Inside a load switch, this crank joins an operating hub to a cam that turns on the same axis below it. 2,000 a year, greased, indoors.

Datum: that axis and the crank's underside; angles from x, at OFF; mm.
- It turns 120 degrees on a 10 mm rivet, whose 16 mm head is fitted from above, and carries 17 N m.
- An 8 mm pin on the cam rises into it at radius 26. At OFF the pin stands at 220 degrees, and the crank must turn 55 degrees before driving it.
- The hub's flat seat is at height 60.6, with two M6 screws in 8.7 mm sleeves at radius 16, at 120 and 300 degrees. The hub must be able to centre itself in its own bearing.
- A tie rod's M6 stud hangs from the hub's level at radius 40, -60 degrees.
- A spring of 2 mm wire hooks on at (48.8, -10.2), height 22.6, pulling 150 N.
- A fixed 10 mm post at (-42.4, 1.4), which rises from below to height 3.3 and ends there in a 16 mm head, stops the travel.

Hub and cam are 60 mm apart on one axis. A shaft between them would need two keyed joints, so I bend one strip of steel to a C: a lower plate on the rivet, a riser to one side and an upper plate under the hub. It is 3 mm S355MC, the cold-forming grade, which bears the bends' inner radius of 3 mm, laser cut and zinc plated, with the upper holes drilled in a jig from the pivot.

The free play is an arc slot at radius 26, running from 165 to 220 degrees, with 0.3 mm on each side of the pin. The riser is 48 mm wide, and the lower plate's edge beneath it meets the post at 120 degrees.

The hub's screws pass 7 mm holes, so the hub can shift 0.5 mm each way before they are tightened, and the 8.7 mm sleeves still find a seat. A 16.5 mm hole in the upper plate lets the rivet's head through. A window in the riser leaves a 3 mm square bar for the spring's hook.

The part in build123d (millimetres):

```python
"""Drive crank. A C between the upper hub and the pivot rivet. Its coarse holes let that hub centre itself, and leave its sleeves a seat."""

from math import atan2, cos, degrees, hypot, radians, sin
from build123d import *

PLATE = 3
COARSE6 = 7
CLINCH6 = 6
PIN = 8
POST_HOLE = 10.3
O = Location()


def polar(r, angle, about=(0, 0)):
    return about[0] + r * cos(radians(angle)), about[1] + r * sin(radians(angle))


def turned(points, angle):
    return [polar(hypot(x, y), degrees(atan2(y, x)) + angle) for x, y in points]


HALF = 210
HUB_LIFT = 0.8
SPIGOT = 6
HUB_PCR = 16
HUB_HOLES = [polar(HUB_PCR, 45 + 90 * k) for k in range(4)]
HUB_SCREWS = HUB_HOLES[::2]
TOP_TURN = 75
TOP_HUB_A = HALF + HUB_LIFT + 1.2  # the upper hub floats clear of its wall
THROW = 120
DEAD_CENTRE = 55
CRANK_PLAY = DEAD_CENTRE
CRANK_R = 40
SPACER = 6
TOP_PIN = polar(CRANK_R, -THROW / 2)
PAN_HALF = 130
ARM_A, CAM_A, CRANK_A = (PAN_HALF + PLATE + SPACER + k * (PLATE + 0.2) for k in range(3))
CAM_R = 35
DRIVE_R = 26
DRIVE_TURN = 220
RISER_TURN = 15
RISER_R = 40
RISER_HALF = 24
RETURN_A = 168
SPACER_D = 16


def rect(x0, y0, x1, y1, r=0):
    return [(x0, y0, r), (x1, y0, r), (x1, y1, r), (x0, y1, r)]


def tongue(x0, x1, length, r=0):
    return [(x0, 0), (x1, 0), (x1, length, r), (x0, length, r)]


def sized(points, d):
    return [(x, y, d) for x, y in points]


def pad(place, amount, outline, holes=(), taper=0, mode=Mode.ADD):
    """Extrudes an outline of (x, y) or (x, y, corner radius), with holes (x, y, d)."""
    with BuildSketch() as sketch:
        Polygon(*[p[:2] for p in outline], align=None)
        for x, y, r in (p for p in outline if any(p[2:])):
            fillet(sketch.vertices().sort_by_distance((x, y, 0))[0], r)
        for x, y, d in holes:
            with Locations((x, y)):
                Circle(d / 2, mode=Mode.SUBTRACT)
    extrude(place * sketch.face(), amount, dir=Plane(place).z_dir, taper=taper, mode=mode)


def cut(place, amount, outline, taper=0):
    pad(place, amount, outline, taper=taper, mode=Mode.SUBTRACT)


def flange(place, turn, at, angle, t, outline, holes=(), r=None):
    """Bends a flange off the edge y = at of the turned sheet, along the outline's first side, and returns its place."""
    centre = t + (r or t) if angle > 0 else -(r or t)
    axis = place * Rot(Z=turn) * Pos(0, at, centre)
    root = Wire.make_polygon([(x, 0, z - centre) for x, z, _ in rect(outline[0][0], 0, outline[1][0], t)])
    revolve(axis * Face(root), Axis(axis.position, Plane(axis).x_dir * angle), abs(angle))
    place = axis * Rot(X=angle) * Pos(0, 0, -centre)
    pad(place, t, outline, holes)
    return place


def bore(points, d, z0, z1):
    with Locations(*[(x, y, (z0 + z1) / 2) for x, y in points]):
        Cylinder(d / 2, abs(z1 - z0), mode=Mode.SUBTRACT)


def arc(r, start, sweep):
    return Edge.make_three_point_arc(*[polar(r, start + sweep * k / 2) for k in range(3)])


def arc_slot(r, start, sweep, d, slack=0, place=O):
    """Lets a pin of d run through sweep, with slack to each side."""
    short = degrees(slack / r)
    with BuildSketch() as sketch:
        SlotArc(arc(r, start + short, sweep - 2 * short), d + 2 * slack)
    extrude(place * sketch.sketch, PLATE, dir=(0, 0, 1), mode=Mode.SUBTRACT)


def disc(r):
    with BuildSketch() as sketch:
        Circle(r)
    extrude(sketch.sketch, PLATE)


def spring_window(place):
    """Leaves a square bar along the edge x = 0, for a hook of the handle spring."""
    cut(place, PLATE, rect(-PLATE - 12, -7, -PLATE, 7, 3))


w, high = RISER_HALF, TOP_HUB_A - SPIGOT - CRANK_A - 4 * PLATE
(x, y), *screws = [(x, RISER_R - y) for x, y in turned([TOP_PIN, *turned(HUB_SCREWS, TOP_TURN)], 90 - RISER_TURN)]
with BuildPart() as p:
    disc(CAM_R)
    pad(Rot(Z=RISER_TURN), PLATE, rect(0, -w, RISER_R, w))
    arc_slot(DRIVE_R, DRIVE_TURN - CRANK_PLAY, CRANK_PLAY, PIN, 0.3)  # free play about the cam's pin
    bore([(0, 0)], POST_HOLE, 0, PLATE)
    riser = flange(O, RISER_TURN - 90, RISER_R, 90, PLATE, tongue(-w, w, high))
    spring_window(riser * Pos(w, RETURN_A - CRANK_A - 2 * PLATE))
    flange(riser, 0, high, 90, PLATE, [(-w, 0), (w, 0), (w, 12, 5), (x + 11, y - 8, 8), (x + 11, y + 10, 8), (w, RISER_R + 25, 15), (-w, RISER_R + 25, 10)],
           [(0, RISER_R, SPACER_D + 0.5), (x, y, CLINCH6), *sized(screws, COARSE6)])

result = p.part
```
